- The half of a motorcycle's rear caliper that bolts to the swingarm. The other half closes over the disc.
- Datum: wheel axis, disc's mid-plane, and a centre line pointing forward, 41 degrees below horizontal.
- Disc: 286 x 5.5 mm. Pad: 105 to 143 mm radius, 19 degrees each way, back at 10.95 mm.
- Arm's face at 39 mm; two 11 mm fitted bolts at 92 mm radius, 37 and 80 degrees above the centre line.
- Other half, meeting at the mid-plane: two M10 screws at 154 mm radius, 27 degrees each way; fluid passes at 154 mm, 22 degrees up, through a 4 x 1.5 O-ring.
- Two 4.8 mm pad pins with M6 threads at 151.5 mm, 16.5 degrees each way.
- M10 x 1 banjo hose, from outside.
- 70 bar; both halves together must brake 800 N m at friction 0.4. Air must leave toward the other half.
- Rain, salt. 60 a year.

Each half owes 400 N m. Two 30 mm pistons at 123 mm out press with 9.9 kN at 70 bar, which gives 487. The body is milled from 6061-T6 and clear anodised, with the reamed holes masked.

The pad's pocket has sloping ends that take the drag and opens outward, so the pad can be drawn out. The drag reaches the arm through a 20 mm thick bracket. Its bolts sit well to one side, so the harder loaded one takes about 12.7 kN, or 58 MPa on 11 x 20 mm. The holes are 11.1 mm, so the bolts pass by hand despite small pitch errors.

Each bore has grooves for a square seal and a wiper. A chamfer at the seal groove lets the seal flex and pull the piston back. Undercuts at the floor join the bores. A 3 mm duct runs from the upper bore's highest point to the transfer hole, so air leaves first. It is deep for its width and needs careful drilling.

The model, in CadQuery:

```python
"""Inner caliper."""

from math import cos, radians, sin, tan
import cadquery as cq

PITCH = {4: 0.7, 5: 0.8, 6: 1, 8: 1.25, 10: 1.5, 12: 1.75}
TAPPED = {"pin": 16}  # thread depths
CORNER = 5
DISC_R = 143
RAKE = 2.5
CALIPER_ANGLE, CALIPER_IN, CALIPER_R, CALIPER_SPAN, CALIPER_T, SCALLOP_Z, CALIPER_BEVEL = -43.5, 102, 163, (24, 32), 39, 32, 1.5
SCALLOPS, BRIDGE_R, BRIDGE_ANGLE, BRIDGE_DEPTH = [(159, 9, 15), (162, 29, 24)], 154, 27, 21
THROAT_R = DISC_R + 2
THROAT = 4.5
PAD_FLOOR = 12.5
PAD_ANGLE = 19
PAD_PLAY = 0.3
PAD_WINDOW = 98
PIN_R = 151.5
PIN_ANGLE = 16.5
PIN_HOLE = 5
PIN_SINK = (9, 5)
PISTONS = [(123, -20), (123, 20)]
PISTON_D = 30
BORE_FLOOR = 28.5
SEAL_GROOVE, SEAL_Z, ROLL_BACK, WIPER_GROOVE, WIPER_Z = (35, 3.5), 17.5, 0.5, (33, 1.6), 14  # the seal flexes into the roll-back chamfer and draws the piston back
LINK_D, LINK_Y, DUCT_D, TRANSFER_ANGLE, ORING_SEAT, PLUG = 25, 10, 3, 22, (7.4, 1.15), (4, 5.2)
PLUG_SEAT, PLUG_SINK, PLUG_DUCT = 3.5, 9, 42  # from the transfer hole to the plug's seat, from there out past the caliper's rim (6.1 from the seat), and in to the bore
BLEED_Y, BLEED_BOSS = 70, (101, 125)
PORT_X, PORT_W, PORT_DEPTH = 176, 16, 10  # M10 x 1 banjo port
BRACKET, BRACKET_T = [(104, 10), (76, 30), (78, 88), (106, 89), (120, 62), (129, 30)], 20  # radius and angle of its corners
BRACKET_R = 92
BRACKET_ANGLES = (37, 80)
FITTED_HOLE = 11
FITTED_PLAY = 0.1  # in the bracket: the bolts slide through it by hand, and it takes up the error in the holes' pitch
DUCT_Z = BORE_FLOOR - 2


def polar(r, angle):
    return r * cos(radians(angle)), r * sin(radians(angle))


def prism(points, height):
    return cq.Workplane().polyline(points).close().extrude(height)


def turned(profile):
    """A body of revolution about Z, from its radii and heights."""
    return cq.Workplane("XZ").polyline(profile).close().revolve(360, (0, 0), (0, 1))


def drilled(d, depth):
    """The room of a blind hole that rises from z = 0, with the drill's point."""
    return turned([(0, 0), (d / 2, 0), (d / 2, depth), (0, depth + d / 2 / tan(radians(70)))])


def tapped(m, depth, pitch=None):
    """The room of a blind thread, drilled three pitches deeper."""
    pitch = pitch or PITCH[m]
    return drilled(round(m - pitch, 1), depth + 3 * pitch).union(cq.Workplane().circle(m / 2).extrude(depth))


BRACKET_SCREWS = [polar(BRACKET_R, angle) for angle in BRACKET_ANGLES]


def sector(r_in, r_out, angle_in, angle_out, height):
    return (
        cq.Workplane()
        .moveTo(*polar(r_in, -angle_in))
        .threePointArc((r_in, 0), polar(r_in, angle_in))
        .lineTo(*polar(r_out, angle_out))
        .threePointArc((r_out, 0), polar(r_out, -angle_out))
        .close()
        .extrude(height)
    )


PINS = [polar(PIN_R, side * PIN_ANGLE) for side in (-1, 1)]
BRIDGE = [polar(BRIDGE_R, side * BRIDGE_ANGLE) for side in (-1, 1)]
PORT = cq.Plane(origin=(PORT_X, 0, DUCT_Z), xDir=(0, 1, 0), normal=(-1, 0, 0))
CROWN_X = PISTONS[0][0] + PISTON_D / 2 * sin(radians(CALIPER_ANGLE + RAKE))  # the bores' highest points on the motorcycle
CROWN_Y = PISTONS[1][1] + PISTON_D / 2 * cos(radians(CALIPER_ANGLE + RAKE))


def pad_pocket():
    """Its ends take the pad's drag; it runs on through the bridge, so that the pad is drawn outward."""
    slope, play = tan(radians(PAD_ANGLE)), PAD_PLAY / cos(radians(PAD_ANGLE))
    x, y = CALIPER_IN - 20, PAD_WINDOW / 2
    side = [(x, x * slope + play), ((y - play) / slope, y), (PORT_X + 10, y)]
    return prism([(u, -v) for u, v in side] + side[::-1], PAD_FLOOR).edges("|Z").fillet(9)


def block(height, bracket):
    """The caliper's outline with rounded corners, with or without the bracket."""
    boss = [polar(CALIPER_IN, CALIPER_SPAN[0]), (BLEED_BOSS[1], PAD_WINDOW / 2), (BLEED_BOSS[1], BLEED_Y), (BLEED_BOSS[0], BLEED_Y)]
    port = cq.Workplane().box(PORT_X - CALIPER_IN - 10, PORT_W, height, centered=(False, True, False))
    body = (
        sector(CALIPER_IN, CALIPER_R, *CALIPER_SPAN, height)
        .union(prism(boss, height))
        .union(port.translate((CALIPER_IN + 10, 0, 0)))
    )
    if bracket:
        body = body.union(prism([polar(*corner) for corner in BRACKET[::-1]], height))
    return body.edges("|Z").filter(lambda e: e.Center().x < PORT_X - 1).fillet(CORNER)


half = block(CALIPER_T, False).union(block(BRACKET_T, True).translate((0, 0, CALIPER_T - BRACKET_T)))
for r, angle, size in SCALLOPS:
    half = half.cut(
        cq.Workplane(origin=(0, 0, SCALLOP_Z))
        .pushPoints([polar(r, angle), polar(r, -angle)])
        .circle(size)
        .extrude(CALIPER_T)
    )
half = half.faces(">Z").edges().chamfer(CALIPER_BEVEL)

half = half.cut(cq.Workplane().circle(THROAT_R).extrude(THROAT)).cut(pad_pocket())

# piston bores, with the grooves of wiper and seal
bore_r, wiper_r, seal_r = PISTON_D / 2, WIPER_GROOVE[0] / 2, SEAL_GROOVE[0] / 2
bore = turned([
    (0, 0),
    (bore_r, 0),
    (bore_r, WIPER_Z),
    (wiper_r, WIPER_Z),
    (wiper_r, WIPER_Z + WIPER_GROOVE[1]),
    (bore_r, WIPER_Z + WIPER_GROOVE[1]),
    (bore_r, SEAL_Z - ROLL_BACK),
    (bore_r + ROLL_BACK, SEAL_Z),
    (seal_r, SEAL_Z),
    (seal_r, SEAL_Z + SEAL_GROOVE[1]),
    (bore_r, SEAL_Z + SEAL_GROOVE[1]),
    (bore_r, BORE_FLOOR),
    (0, BORE_FLOOR),
])
for x, y in PISTONS:
    half = half.cut(bore.translate((x, y, 0)))
for y in (-LINK_Y, LINK_Y):
    link = cq.Workplane(origin=(PISTONS[0][0], y, BORE_FLOOR - SEAL_GROOVE[1])).circle(LINK_D / 2).extrude(SEAL_GROOVE[1])
    half = half.cut(link)

# the transfer hole at the upper end, and the plug in the duct to it: this rises from the bore's crown, with its air
x, y = CROWN_X, CROWN_Y - DUCT_D / 2
u, v = polar(BRIDGE_R, TRANSFER_ANGLE)
transfer = drilled(DUCT_D, DUCT_Z + 1).union(cq.Workplane().circle(ORING_SEAT[0] / 2).extrude(ORING_SEAT[1]))
half = half.cut(transfer.translate((u, v, 0)))
plug = (
    drilled(PLUG[0], PLUG_SINK + 2)
    .translate((0, 0, -PLUG_SINK - 2))
    .union(drilled(DUCT_D, PLUG_DUCT))
    .translate((0, 0, -PLUG_SEAT))
)
duct = cq.Plane(origin=(u, v, DUCT_Z), xDir=(0, 0, 1), normal=(x - u, y - v, 0))
half = half.cut(cq.Workplane(obj=plug.val().moved(cq.Location(duct))))

port = tapped(10, PORT_DEPTH, 1).union(drilled(DUCT_D, PORT_X - PISTONS[0][0]))
half = half.cut(cq.Workplane(obj=port.val().moved(cq.Location(PORT))))

for x, y in BRIDGE:
    half = half.cut(tapped(10, BRIDGE_DEPTH).translate((x, y, 0)))

# pins and bracket screws
half = (
    half.copyWorkplane(cq.Workplane(origin=(0, 0, CALIPER_T)))
    .pushPoints(PINS)
    .hole(PIN_HOLE)
    .pushPoints(PINS)
    .cboreHole(6, *PIN_SINK, TAPPED["pin"])
    .pushPoints(BRACKET_SCREWS)
    .hole(FITTED_HOLE + FITTED_PLAY)
)

result = half
```
